- Closes the lower end of a hollow table leg and takes the thread of a levelling foot.
- Datum: centre of the leg's end face. The leg is 80 square with corners of R3; nothing should stick out beyond it.
- The leg has four M8 threads, 22 deep, on a 40 x 40 square. The screws are M8 x 25 with heads 13 across and 8 high.
- The foot's stud is M16 x 2, on the centre. It turns to level the table.
- A nut 24 across flats jams against the underside, and its spanner must swing there freely.
- Worst load up the stud: 2,000 N.
- Wet floors now and then.
- Quantity: 1,200 a year.

The stud's thread carries the corner, so it sets the thickness. At 17 mm, less a 0.5 lead-in, 16.5 of thread remains: a full diameter, in aluminium.

The outline copies the leg, 80 square with R3. The load pushes the plate against the leg's end, so the four screws only hold it on. Their heads sit in counterbores 15 across and 8.5 deep, 0.5 below the surface, which leaves the underside clear for the spanner. Under each head 8.5 of metal remains, and 16.5 of screw enters the leg.

I mill it from 6061-T6. The outline and all holes are cut from the underside in one set-up, which keeps the stud centred on the screw pattern; the plate is then turned over and faced. Rims are broken 0.3, and the plate is anodised against wet floors.

The model, in FreeCAD:

```python
"""Foot plate. The origin is the centre of its underside; the leg's end face, the brief's datum, lies at z = PLATE_T."""

import FreeCAD as App
import Part
from FreeCAD import Vector

MODULE = 40
PROFILE_R = 3
LEG = 2 * MODULE
SCREW_HOLE = 9
PLATE_T, PLATE_CHAMFER = 17, 0.3  # for a whole diameter of thread
COUNTERBORE, COUNTERBORE_DEPTH, STUD_SINK = 15, 8.5, 17
LEVELLING_FOOT_M = 16  # thread diameter, M
STUD = LEVELLING_FOOT_M
LEG_CORES = [Vector(x, y, 0) for x in (-MODULE / 2, MODULE / 2) for y in (-MODULE / 2, MODULE / 2)]

plate = Part.makeBox(LEG, LEG, PLATE_T, Vector(-LEG / 2, -LEG / 2, 0))
plate = plate.makeFillet(PROFILE_R, [e for e in plate.Edges if e.BoundBox.ZLength > PLATE_T / 2])
plate = plate.makeChamfer(PLATE_CHAMFER, [e for e in plate.Edges if e.BoundBox.ZLength < PLATE_T / 2])

# the holes are sunk from the underside
holes = [
    Part.makeCylinder(STUD / 2, PLATE_T),
    Part.makeCone(STUD_SINK / 2, STUD / 2, (STUD_SINK - STUD) / 2),
]
for core in LEG_CORES:
    holes += [
        Part.makeCylinder(SCREW_HOLE / 2, PLATE_T, core),
        Part.makeCylinder(COUNTERBORE / 2, COUNTERBORE_DEPTH, core),
        Part.makeCone(COUNTERBORE / 2 + PLATE_CHAMFER, COUNTERBORE / 2, PLATE_CHAMFER, core),
    ]
for hole in holes:
    plate = plate.cut(hole)

result = plate.removeSplitter()
Part.show(result)
```
